This gear passes the drive from a small pinion to the output gear of a model tank's gearbox. Positions are measured outward from the inner plate's gear side; teeth are module 0.6, 20 degrees.

- Input: 13-tooth pinion, shift +0.3, 18.6 mm away, at 7.4 to 12.5 mm, narrowing outward
- The wheel cast on that pinion, 15.4 mm in tip radius, lies at 2.9 to 7.4 mm and must clear this gear
- Output: 27-tooth gear, no shift, 19.2 mm away, at 13.1 to 17.35 mm, narrowing inward
- The output gear's hub, 7.4 mm in diameter, runs on inward from 13.1 to 6.5 mm
- Pressed-in axle, 3.06 mm over its knurl
- Bush faces at 2.5 and 17.5 mm, with 0.15 mm of float at each

It carries 0.46 Nm running and 2.2 Nm at stall, in both directions. Greased. Yearly need: 40,000.

Two toothings of quite different size share this axle. From the centre distances they have 49 teeth (2 × 18.6 / 0.6 - 13) and 37 teeth (2 × 19.2 / 0.6 - 27). The larger has a -0.3 shift to suit its mate and a 15.1 mm tip radius, which clears the output hub by 0.38 mm. It starts at 8.0 mm, 0.6 mm beyond the wheel on the input pinion, of which end float can take 0.3 mm. Only the hub passes that wheel's tips, with 18.6 - 15.4 - 2.7 = 0.5 mm to spare.

I die-cast them as one piece in zinc, so the 2.2 Nm never loads the axle's press fit. The die parts between the wheels, at 12.5 mm. Each toothing narrows away from that plane by 0.5 degrees, opposite to its mate, so contact spreads over the face.

At stall the smaller wheel pushes with 2.2 / 0.0111 = 198 N. Recesses 2.5 and 4.85 mm deep, one from each side, leave a common 2 mm web and 1.7 mm rims, which avoids thick zinc. A 5.4 mm hub spans between the bushes, and its bore is reamed to 3.00 mm.

CAD program (build123d, mm):

```python
"""Third gear. Parted between its two wheels."""

import math
from build123d import *

FLOAT = 0.15  # end float at each end of a shaft
LEAD = 0.3  # lead-in chamfer
MODULE = 0.6
PRESSURE_ANGLE = 20
THINNING = 0.07  # each toothing's half of the backlash, at the middle of its face
ROOT_R = 0.38 * MODULE  # ISO 53 basic rack
SHIFT = 0.3
THIRD_WHEEL, THIRD_PINION = (49, -SHIFT), (37, 0)
SPAN = 20  # between the plates of one unit
LONG_BUSH = (3, 5, 3.7, 6.5, 2.5)  # axles, inner plate
FACE, STEP = 4.5, 0.6
INNER_PLANE = 2.9
MIDDLE_PLANE = INNER_PLANE + FACE + STEP
OUTER_PLANE = MIDDLE_PLANE + FACE
HUB_FROM, HUB_TO = LONG_BUSH[4] + FLOAT, SPAN - LONG_BUSH[4] - FLOAT
HUB_D = 5.4
RIM = 1.7  # under the tooth roots
WEB = 2
TOOTH_DRAFT, HUB_DRAFT, WEB_DRAFT = 0.5, 1.5, 5
CAST_R = 0.4
TOOTH_FOOT = [(0, 0.15), (0.06, 0.05), (0.25, 0)]  # height and spread of the blend between a pinion and its wheel
AXLE_D = LONG_BUSH[0]


def polar(radius, angle, about=(0, 0)):
    return about[0] + radius * math.cos(math.radians(angle)), about[1] + radius * math.sin(math.radians(angle))


def taper(length, angle):
    return length * math.tan(math.radians(angle))


def turned(points):
    """A solid of revolution about z from (radius, z) corners."""
    with BuildPart() as solid:
        with BuildSketch(Plane.XZ):
            Polygon(*points, align=None)
        revolve(axis=Axis.Z)
    return solid.part


def tip_radius(toothing):
    return MODULE * (toothing[0] / 2 + 1 + toothing[1])


def root_radius(toothing):
    return MODULE * (toothing[0] / 2 - 1.25 + toothing[1])


def gear_outline(toothing, inset=0.0):
    """Involute teeth with rounded roots, the first on +x, drawn in all round by inset."""
    teeth, shift = toothing
    pressure = math.radians(PRESSURE_ANGLE)
    pitch_r = MODULE * teeth / 2
    base_r = pitch_r * math.cos(pressure)
    thickness = MODULE * (math.pi / 2 + 2 * shift * math.tan(pressure)) - THINNING
    # The centre of the rack's tip radius: so deep under the pitch line, so far beside the middle of the gap
    deep = pitch_r - root_radius(toothing) - ROOT_R
    aside = (math.pi * MODULE - thickness) / 2 - deep * math.tan(pressure) - ROOT_R / math.cos(pressure)

    def on_root(lean):
        roll = deep * math.tan(lean)
        x, y = roll + (ROOT_R + inset) * math.sin(lean), pitch_r - deep - (ROOT_R + inset) * math.cos(lean)
        return math.hypot(x, y), 180 / teeth - math.degrees(math.atan2(x, y) - (roll - aside) / pitch_r)

    def on_flank(r):
        roll = math.acos(base_r / r)
        return r, math.degrees(thickness / 2 / pitch_r + math.tan(pressure) - pressure - math.tan(roll) + roll - inset / base_r)

    half = [on_root(0), on_root(math.pi / 4), on_root(math.pi / 2 - pressure), on_flank(pitch_r + shift * MODULE), on_flank(tip_radius(toothing) - inset)]
    edges = []
    for k in range(teeth):
        rising, falling, following = ([polar(r, 360 * tooth / teeth + way * angle) for r, angle in half] for tooth, way in ((k, -1), (k, 1), (k + 1, -1)))
        falling.reverse()
        edges += [
            Edge.make_three_point_arc(*rising[:3]),
            Edge.make_three_point_arc(*rising[2:]),
            Edge.make_line(rising[-1], falling[0]),
            Edge.make_three_point_arc(*falling[:3]),
            Edge.make_three_point_arc(*falling[2:]),
            Edge.make_line(falling[-1], following[0]),
        ]
    return Wire(edges)


def cast_teeth(toothing, wide, narrow, on_wheel=False):
    """A toothed disc, drafted from the first height to the second. Cast teeth that mesh taper opposite ways, so that they bear across their whole face."""
    inset = taper(abs(narrow - wide) / 2, TOOTH_DRAFT)
    sections = [(wide + math.copysign(rise, narrow - wide), -inset - spread) for rise, spread in (TOOTH_FOOT if on_wheel else [(0, 0)])] + [(narrow, inset)]
    return Solid.make_loft([Pos(Z=z) * gear_outline(toothing, drawn_in) for z, drawn_in in sections], ruled=True)


def cast_hub(d, root, end):
    """A drafted hub of diameter d at its root."""
    return turned([(0, root), (d / 2, root), (d / 2 - taper(abs(end - root), HUB_DRAFT), end), (0, end)])


def cast_recess(inner, outer, mouth, floor):
    """The drafted ring that sinks a wheel's web from one face."""
    lean = taper(abs(floor - mouth), WEB_DRAFT)
    with BuildPart() as ring:
        with BuildSketch(Plane.XZ) as section:
            Polygon((inner, mouth), (outer, mouth), (outer - lean, floor), (inner + lean, floor), align=None)
            fillet([v for v in section.vertices() if abs(v.Y - floor) < 0.01], CAST_R)
        revolve(axis=Axis.Z)
    return ring.part


solids = [
        cast_teeth(THIRD_WHEEL, OUTER_PLANE, MIDDLE_PLANE), cast_teeth(THIRD_PINION, OUTER_PLANE, HUB_TO, on_wheel=True),
        cast_hub(HUB_D, MIDDLE_PLANE, HUB_FROM),
    ]
webs = [
        (HUB_D / 2, THIRD_WHEEL, MIDDLE_PLANE, OUTER_PLANE - WEB),
        (HUB_D / 2, THIRD_PINION, HUB_TO, OUTER_PLANE),
    ]
bore = AXLE_D
mouth = HUB_TO
lead = LEAD

with BuildPart() as gear:
    add(solids)
    for inner, toothing, top, floor in webs:
        add(cast_recess(inner, root_radius(toothing) - RIM, top, floor), mode=Mode.SUBTRACT)
    with Locations((0, 0, mouth)):
        CounterSinkHole(bore / 2, bore / 2 + lead, SPAN, 90)

result = gear.part
```
